The panel closes the rear of a free-standing dresser and keeps the case from leaning sideways. It faces a bedroom wall and isn't seen. It carries no clothes.

Origin: middle of the case, level with the bottom board's upper face; x across, z up, seen from behind.

- Four uprights at x = ±312 and ±762 have 2 mm pilots at z = 128, 384 and 640.
- The bottom board, 15 mm thick, has pilots at x = ±160 and ±544, z = −7.5.
- A rail at the top has pilots at the same four x, z = 749.
- The case sides' outer faces are at x = ±769.5. The top panel's underside is at z = 779, and it reaches 8 mm behind the uprights.
- An M5 bolt for a wall strap passes at x = 280, z = 749. The strap's bracket, bolt head and buckle stand up to 4.5 mm off the panel and must also stay under the top.

Make 5,000 a year.

A thin sheet is stiff in its own plane, which is all that squaring the case needs. Plain 3 mm MDF also leaves 5 mm under the top's overhang for the strap's fittings, which need 4.5 mm. It needs no coat against the wall.

I saw it to 1,537 × 793 mm. That sets its edges 1 mm inside the case's outer faces at the sides and bottom, so a slightly large panel won't show. Its upper edge meets the top panel's underside.

Twenty screws hold it: three into each upright, four into the bottom board and four into the rail. Spread over the whole frame, they make the sheet work as one shear panel. The holes are 3.4 mm with 6 mm countersinks, so the heads lie flush. A plain 5.5 mm hole passes the strap's bolt. All are drilled on the router in one setting.

The model, in CadQuery:

```python
"""Back, drawn lying flat: x is the brief's x, y is the brief's z, and the outer, countersunk face is at z = 0 with the sheet below it."""

import cadquery as cq

BOARD = 15
EASE = 1
BACK = 3
SMALL_SINK = (3.4, 6)
WIDTH = 1543
HEIGHT = 889
OVERHANG = 2
PLINTH_H = 76
GLIDE_H = 4
DECK, CEILING = GLIDE_H + PLINTH_H + BOARD, HEIGHT - BOARD
INSIDE_X, INSIDE_H = WIDTH / 2 - OVERHANG - BOARD, CEILING - DECK
NARROW = 430
WIDE = 635
COLUMN_GAP = 4.5
COLUMN_X = (WIDE + NARROW) / 2 + COLUMN_GAP
PARTITION_X = 2 * COLUMN_X - INSIDE_X - BOARD / 2  # inner uprights, placed so that the outer drawers' fronts are centred on their openings
UPRIGHTS = [-INSIDE_X - BOARD / 2, -PARTITION_X, PARTITION_X, INSIDE_X + BOARD / 2]
RAIL_W = 60
REAR_RAIL_Z = INSIDE_H - RAIL_W / 2
BACK_W, BACK_H = WIDTH - 2 * (OVERHANG + EASE), INSIDE_H + BOARD - EASE
BACK_UP, BACK_ACROSS = (128, 384, 640), (-544, -160, 160, 544)
BACK_SCREWS = [(x, z) for x in UPRIGHTS for z in BACK_UP] + [(x, z) for x in BACK_ACROSS for z in (-BOARD / 2, REAR_RAIL_Z)]
STRAP_X = PARTITION_X - 32
STRAP_HOLE = 5.5

back = (
    cq.Workplane("XY")
    .moveTo(0, INSIDE_H - BACK_H / 2)
    .rect(BACK_W, BACK_H)
    .extrude(-BACK)
    .pushPoints([(STRAP_X, REAR_RAIL_Z)])
    .hole(STRAP_HOLE)
    .pushPoints(BACK_SCREWS)
    .cskHole(SMALL_SINK[0], SMALL_SINK[1], 90)
)

result = back
```
